Between the robot's tool plate and its crate gripper there is a distance to bridge: 148 mm from the plate's underside down to the gripper's frame. Both neighbours are mild steel and can be welded.

Six M10 cap screws hold the plate to the robot, on a 160 mm circle. Their heads are 16 mm across and face down beside this piece, so a key must reach them from below, through 18 mm holes in the frame. A cable and an air hose, each about 6 mm, come down the middle out of a 60 mm bore. They must leave sideways through a screwed M20 x 1.5 gland, 40 mm above the frame, on the side toward the crate's centre.

Allow for the rated 240 kg hanging 110 mm off the axis; with braking, the bending moment reaches 1.5 kN m. Quantity: 400 a year.

A round tube is stiff in every direction, which suits a load that swings round with the wrist, and its inside is free for cable and hose. It needs only straight saw cuts to 148 mm, the gland's hole and a weld at each end, so I take S235 tube.

The screw heads reach in to a 144 mm circle. A 127 mm tube leaves 8.5 mm to them, and 7.5 mm to the holes in the frame, enough for the weld and the key.

With a 5 mm wall the section modulus is 56,000 mm³, so 1.5 kN m makes 27 MPa, and about 80 MPa at the edge of the gland's hole, which raises the stress threefold. S235 yields at 235 MPa. Strength would allow less, but the gland screws straight into the wall, and 5 mm gives it three turns of M20 x 1.5. The threaded hole sits 40 mm above the frame, where the lines can bend out inside the 117 mm bore.

The model, in CadQuery:

```python
"""Gripper neck."""

import cadquery as cq

NECK = (127, 5)
NECK_L = 148
GLAND_THREAD = {"link": 63, "wrist": 50, "pair": 40, "gripper": 20}  # metric threads of the robot's cable glands; this piece takes the gripper's

neck = cq.Workplane("XY").circle(NECK[0] / 2).circle(NECK[0] / 2 - NECK[1]).extrude(NECK_L)
gland_hole = (
    cq.Workplane("YZ", origin=(0, 0, 40))
    .circle(GLAND_THREAD["gripper"] / 2)
    .extrude(NECK[0])
)

result = neck.cut(gland_hole)
```
